Where a floating cable of 13 mm diameter enters the top of a pool robot, it gets bent in every direction as the robot turns, and needs guiding so that it doesn't kink at the edge. The shell offers a 22 mm hole through a wall 3 mm thick, at the bottom of a round recess 31 mm across. The cable leaves at 25 degrees from the hole's axis. Pull along the cable is taken by another part below, so only bending arrives here. During assembly the shell is slid along the cable through this part. Expect sun, chlorine and salt; 20,000 a year.

Rubber lets the support fade out gradually, and EPDM stands sun and chlorine. It is pressed round a core pin that forms the 13 mm bore, straight through at 25 degrees, so the cable can slide during assembly.

The foot snaps into the shell without screws. Its groove is 22.6 mm across and 2.8 mm wide, so it grips the 22 mm hole and the 3 mm wall lightly. Below, a tapered head of 26.4 mm is pushed through and holds; above, a 29 mm flange lies in the recess.

Along the cable, a sleeve with a wall of about 2 mm carries six ribs, 9 mm apart. The thin sleeve between them bends easily, and the ribs close on each other as the bend tightens. A moving cable wants a bend radius of about five times its diameter, or 65 mm. The gaps are 1.5 mm wide at the rims, about 11 mm from the cable's axis, so they close at 1.5 / 11 = 0.136 rad in each 9 mm: a bend radius of 66 mm. Gaps of 3.8 mm would close only at 26 mm, twice the cable's diameter. The ribs are therefore 7.5 mm wide at their rims and 7.8 mm at their roots, where the gaps are 1.2 mm. The lowest rib is longer and grows out of the foot. Without it, 5 to 10 mm of the sleeve would be bare, and nothing would limit the bend at the foot, where it is hardest. The ribs shrink from 23.2 to 20.4 mm across, so the tip is the softest. The sleeve ends about 65 mm up the cable from the recess's floor.

CAD program (CadQuery, mm):

```python
"""Bend relief.

z runs up the cable's axis, which leans 25 degrees from the hole's. The origin lies 4 mm above the recess's floor and 3 mm beside the hole's axis."""

import math
import cadquery as cq

CABLE_D = 13
RELIEF_LEAN = 25
LEAN = cq.Location((3, 0, 4), (0, 1, 0), RELIEF_LEAN)  # the cable's axis on the foot of the bend relief


def turned(profile):
    """A profile (radius, z) or (radius, z, corner radius), turned about z; its first corner is sharp."""
    outline = cq.Workplane("XZ").moveTo(*profile[0])
    for before, corner, after in zip(profile, profile[1:], profile[2:] + profile[:1]):
        if len(corner) == 2:
            outline = outline.lineTo(*corner)
            continue
        tip, radius = cq.Vector(*corner[:2]), corner[2]
        come = (tip - cq.Vector(*before[:2])).normalized()
        go = (cq.Vector(*after[:2]) - tip).normalized()
        turn = come.getAngle(go)
        reach = radius * math.tan(turn / 2)
        start, end = tip - come * reach, tip + go * reach
        middle = tip + (go - come).normalized() * (radius * (1 / math.cos(turn / 2) - 1))
        outline = outline.lineTo(start.x, start.y).threePointArc((middle.x, middle.y), (end.x, end.y))
    return outline.close().revolve(360, (0, 0, 0), (0, 1, 0))


def relief_bore():
    """The cable's jacket passes right through, so that the shell can be slid up the cable."""
    return cq.Workplane("XY", origin=(0, 0, -20)).circle(CABLE_D / 2).extrude(120)


# The gaps between the ribs close at a bend radius of five cable diameters
ribs = [p for k in range(5) for r, z in [(11.6 - 0.35 * k, 21 + 9 * k)] for p in ((8.6, z - 4.5), (r, z - 4.35, 0.8), (r, z + 3.15, 0.8), (8.6, z + 3.3))]
relief = turned([(0, 3), (11, 3), (11.6, 15.15, 0.8), (8.6, 15.3), *ribs, (0, ribs[-1][1])])  # the lowest rib grows out of the foot
foot = turned([(0, -8), (10.6, -8), (13.2, -4), (13.2, -2.8), (11.3, -2.8), (11.3, 0), (14.5, 0), (14.2, 6, 1.5), (13, 6), (12.5, 15, 2), (0, 15)])

result = relief.union(cq.Workplane(obj=foot.val().moved(LEAN.inverse))).cut(relief_bore())
```
